- Ties together the two cross members that carry a robot's conveyor, one rail on each side of the centreline.
- The cross members are 30 mm square steel tubes, parallel, with 350 mm between their facing sides. The rails meet them 115 mm each side of the centreline.
- Underside level with the cross members'. A drip pan runs 6 mm above the cross members' tops.
- Some 100 kg stands on this structure. Braking at 1.5 m/s² gives 150 N lengthwise, shared by the two rails' frames, each on two posts 193 mm tall.
- Cable clips need a flat side.
- The finished structure is powder coated and baked.
- 400 a year.

Stiffness and a clean joint decide this part more than strength. I take the cross members' own size, 30 x 30 mm with a 2 mm wall, in S235. Top and bottom then lie flush with them, and the weld can run all round.

Each rail's frame takes 75 N lengthwise. Its two posts share that, so the bending moment at a corner is at most 7.2 N m (37.5 N x 193 mm), about 4 MPa in this section.

The tube is sawn square to 350 mm and fits between the cross members without notching. Welding closes both ends, so a 4.5 mm hole in the middle of the underside lets the trapped air out when the coating is baked. The flat sides take the cable clips without further holes.

The part in OpenSCAD (millimetres):

```openscad
// Riser rail.

$fn = 96;

TUBE = 30;
TUBE_WALL = 2;
RISER_Y = 190;

RISER_RAIL_L = 2 * RISER_Y - TUBE;
VENT_D = 4.5;

eps = 0.01;

module rounded_square(size, r) {
    offset(r = r)
        square(size - 2 * r, center = true);
}

// Along x, about its middle.
module square_tube(length) {
    rotate([90, 0, 90])
        linear_extrude(height = length, center = true)
            difference() {
                rounded_square(TUBE, 2 * TUBE_WALL);
                rounded_square(TUBE - 2 * TUBE_WALL, TUBE_WALL);
            }
}

difference() {
    square_tube(RISER_RAIL_L);

    // Vent through the bottom wall
    translate([0, 0, -TUBE / 2 - eps])
        cylinder(d = VENT_D, h = TUBE_WALL + 2 * eps);
}
```
